- Keeps a keyed pinion on the shaft of a servo motor that reverses all day.
- All heights are measured from the motor's flange face.
- The 35 mm shaft ends at 60 mm, with an M10 thread 26 mm deep in its end.
- The pinion ends at 66 mm. Its bore is 35 mm with a 0.5 mm chamfer, its keyway is 10 mm wide and reaches 20.8 mm from the axis, and its tooth roots lie on a 56 mm circle.
- Room: a pocket 76 mm across, with its floor at 76 mm.
- Load: the pull of the M10 thread, up to 20 kN. The key takes the torque, and spur teeth give no thrust.
- Runs in grease; 200 a year.

Only 10 mm lies between the pinion and the pocket's floor, and that decides the shape. An M10 cap screw's head alone is 10 mm high, so the screw must be countersunk into the washer.

A 22.4 mm countersink down to an 11 mm hole is 5.7 mm deep. I make the disc 6.5 mm thick, which leaves 3.5 mm clear below it.

The pinion stands 6 mm proud of the shaft, so the washer bears on the pinion and never on the shaft. At 46 mm across it covers the keyway's corners, 21.4 mm out, and stays inside the tooth roots. It bears on about 615 mm², which is only 33 MPa at 20 kN. Bending is harder on it, for the disc bridges the pinion's bore: the pinion holds it 18 mm from the axis, and the screw's head pulls it toward the shaft at about 8 mm. Across a diameter that makes 20,000 × 10 / π, or 64 N m, on a section modulus of about 220 mm³: 290 MPa on average, and over twice that at the hole's edge on the pinion's side. Normalized C45 yields at about 305 MPa, which is too close. So the disc must be 42CrMo4, quenched and tempered to a yield of at least 650 MPa; the hole's edge may then still yield a little at the first tightening, which does no harm under a steady pull. It is turned from bar and blackened.

CAD program (CadQuery, mm):

```python
"""Pinion washer. Z = 0 is its face on the pinion, 66 mm from the motor's flange face, and Z points away from the motor."""

import cadquery as cq

CLEARANCE = {3: 3.4, 4: 4.5, 5: 5.5, 6: 6.6, 8: 9, 10: 11, 12: 13.5, 16: 17.5, 20: 24}
SUNK_HEAD = 22.4  # ISO 10642 M10

WASHER_THICK = 6.5

result = (
    cq.Workplane("XY")
    .circle(23)
    .extrude(WASHER_THICK)
    .faces(">Z")
    .edges()
    .chamfer(1)
    .faces(">Z")
    .workplane()
    .cskHole(CLEARANCE[10], SUNK_HEAD, 90)
)
```
